- Purpose: carry torque from the first planet carrier of an air motor to its second planetary stage, 71 N m at most, reversing.
- Datum: the sun's rear end, z = 0.
- Carrier socket, up to z = 9: 21 internal involute teeth, module 1, 20°, tips on 19.8 mm, outer diameter 21.6 mm, tooth spaces 1.50 mm wide on the 21 mm pitch circle. The joint must have no play.
- Planets: three, 30 teeth, module 1, on a 25.5 mm radius, faces from z = 10.9 to 38.9. The stage needs 21 sun teeth.
- On the axis, an 8.5 mm screw head reaches in from behind to z = 3.3. A 10 mm head reaches in from the front to z = 34.5. Both turn at other speeds.
- Grease lubricated; 300 a year.

The same 21 teeth do two jobs. Over the front 28 mm they mesh with the planets; over the rear 9 mm they are shortened and press into the carrier. The hob can thus run straight through, with no shoulder in its way.

The shortened tips are ground to 21.64 mm, 0.04 mm over the socket. On the pitch circle the teeth are 1.52 mm thick, 0.02 mm more than the socket's spaces, so the flanks have no play either. The flanks carry the torque: 71 N m at a 10.4 mm radius is 6.8 kN, on about 168 mm², or 41 MPa.

Against the planets the flanks reach about 1,200 MPa, which calls for a hard surface. The sun is therefore 16MnCr5, turned, hobbed and case-hardened.

A 12 mm bore runs right through. It clears the larger screw head by 1 mm all round and leaves 3.2 mm of steel under the tooth roots.

CAD program (build123d, mm):

```python
"""Second sun. Its shortened teeth press into the first carrier; a piece of its own, so that the hob runs out."""

from math import acos, atan2, cos, degrees, pi, radians, sin, tan
from build123d import *

EDGE, LEAD_IN = 0.3, 0.5
SUN_PRESS = 0.04
BODY_Z = 41
BODY_FLOOR = 15
REAR_PLATE_T = 18
PLATE_WALL = 3.5
CYLINDER_L = 90
ROTOR_BEARING = (17, 40, 12)
WAVE_SPRING = (33.5, 39.6, 2)
ROTOR_SEAL = (20, 35, 6)
SEAL_CLIP, SEAL_CLIP_EDGE = (37, 1.6, 1.5, -3.4), 0.9  # DIN 472; it backs the rotor's seal against pressure in the exhaust
MODULE = 1
PRESSURE_ANGLE = 20
SUN_TEETH = 21
BACKLASH = 0.05
FIRST_FACE = 15
SECOND_FACE = 28
WASHER_T = 1
SIDE_PLAY = 0.1
FIRST_DISC_T = 6
CHEEK_T = 5
CHEEK_BOSS_H = 2.26
THRUST_T = 2.66
THRUST_FLOAT = 0.4
FIRST_HUB_H = 5
SUN_STUB_D = 21.6
SUN_STUB_L = 9
SUN_BORE = 12


def polar(r, angle):
    return r * cos(radians(angle)), r * sin(radians(angle))


def tip_d(module, count):
    return module * (count + 2)


def window_h(face):
    return face + 2 * (WASHER_T + SIDE_PLAY)


REAR_PLATE_Z = BODY_Z + BODY_FLOOR
CYLINDER_Z = REAR_PLATE_Z + REAR_PLATE_T
ROTOR_SEAL_Z = CYLINDER_Z + CYLINDER_L + PLATE_WALL
SEAL_CLIP_Z = ROTOR_SEAL_Z + ROTOR_SEAL[2]
WAVE_SPRING_Z = SEAL_CLIP_Z + SEAL_CLIP[1] + SEAL_CLIP_EDGE
FRONT_BEARING_Z = WAVE_SPRING_Z + WAVE_SPRING[2]
GEAR_FLOOR_Z = FRONT_BEARING_Z + ROTOR_BEARING[2]
CHEEK_RISE = THRUST_T + THRUST_FLOAT - CHEEK_BOSS_H + CHEEK_T
FIRST_CARRIER_Z = GEAR_FLOOR_Z + CHEEK_RISE
FIRST_DISC_TOP = window_h(FIRST_FACE) + FIRST_DISC_T
SECOND_CARRIER_Z = FIRST_CARRIER_Z + FIRST_DISC_TOP + CHEEK_RISE
FIRST_CARRIER_L = FIRST_DISC_TOP + FIRST_HUB_H
SECOND_SUN_Z = FIRST_CARRIER_Z + FIRST_CARRIER_L - SUN_STUB_L
SECOND_SUN_L = SECOND_CARRIER_Z + WASHER_T + SIDE_PLAY + SECOND_FACE - SECOND_SUN_Z


def contour(*corners):
    """A turned contour through corners (diameter, z), (diameter, z, "C", chamfer) or (diameter, z, "R", fillet).
    It gives points (radius, z, arc); arc is the radius that leads there, positive anticlockwise, 0 for a line."""
    spots, points = [Vector(c[0] / 2, c[1]) for c in corners], []
    for k, (corner, spot) in enumerate(zip(corners, spots)):
        if len(corner) == 2:
            points.append((spot.X, spot.Y, 0))
            continue
        come, go = (spot - spots[k - 1]).normalized(), (spots[(k + 1) % len(spots)] - spot).normalized()
        turn, size = atan2(come.cross(go).Z, come.dot(go)), corner[3]
        back, arc = (size, 0) if corner[2] == "C" else (size * tan(abs(turn) / 2), size * turn / abs(turn))
        start, end = spot - come * back, spot + go * back
        points += [(start.X, start.Y, 0), (end.X, end.Y, arc)]
    return points


BROKEN, LED = ("C", EDGE), ("C", LEAD_IN)
SECOND_SUN_SECTION = contour(
    (SUN_BORE, 0), (SUN_STUB_D + SUN_PRESS, 0, *BROKEN), (SUN_STUB_D + SUN_PRESS, SUN_STUB_L), (tip_d(MODULE, SUN_TEETH), SUN_STUB_L),
    (tip_d(MODULE, SUN_TEETH), SECOND_SUN_L, *LED), (SUN_BORE, SECOND_SUN_L))


def half_section(points):
    with BuildSketch(Plane.XZ, mode=Mode.PRIVATE) as sketch:
        with BuildLine():
            for (r0, z0, _), (r1, z1, arc) in zip(points, points[1:] + points[:1]):
                if arc:
                    RadiusArc((r0, z0), (r1, z1), -arc)
                else:
                    Line((r0, z0), (r1, z1))
        make_face()
    return sketch.sketch


def teeth(module, count, play, bore=None, stub_d=None):
    """Involute teeth, one of them on +x. With bore, the opening of an internal gear or spline whose tips stand on that diameter."""
    pitch_r, pressure = module * count / 2, radians(PRESSURE_ANGLE)
    base_r, low, high = pitch_r * cos(pressure), bore / 2 if bore else pitch_r - module, stub_d / 2 if stub_d else pitch_r + module
    crest = high + module / 4 if bore and not stub_d else high
    root = low if bore else low - module / 4
    thickness = pi * module / 2 + (play if bore else -play)

    def half_angle(r):
        roll = acos(min(base_r / r, 1))
        return degrees(thickness / 2 / pitch_r + tan(pressure) - pressure - tan(roll) + roll)

    start = max(base_r, low)
    radii = [start + (high - start) * share for share in (0, 0.12, 0.35, 0.65, 1)]
    step, foot = 360 / count, half_angle(low)
    with BuildSketch(mode=Mode.PRIVATE) as sketch:
        with BuildLine(mode=Mode.PRIVATE) as tooth:
            for side in (-1, 1):
                Spline(*[polar(r, side * half_angle(r)) for r in radii])
                if start > low:
                    Line(polar(low, side * foot), polar(start, side * foot))
            ThreePointArc(polar(high, -half_angle(high)), (crest, 0), polar(high, half_angle(high)))
            ThreePointArc(polar(low, foot), polar(root, step / 2), polar(low, step - foot))
        add(Face(Wire([edge.rotate(Axis.Z, k * step) for k in range(count) for edge in tooth.edges()])))
    return sketch.sketch


with BuildPart() as sun:
    revolve(half_section(SECOND_SUN_SECTION))
    extrude(teeth(MODULE, SUN_TEETH, BACKLASH), SECOND_SUN_L, mode=Mode.INTERSECT)

result = sun.part
```
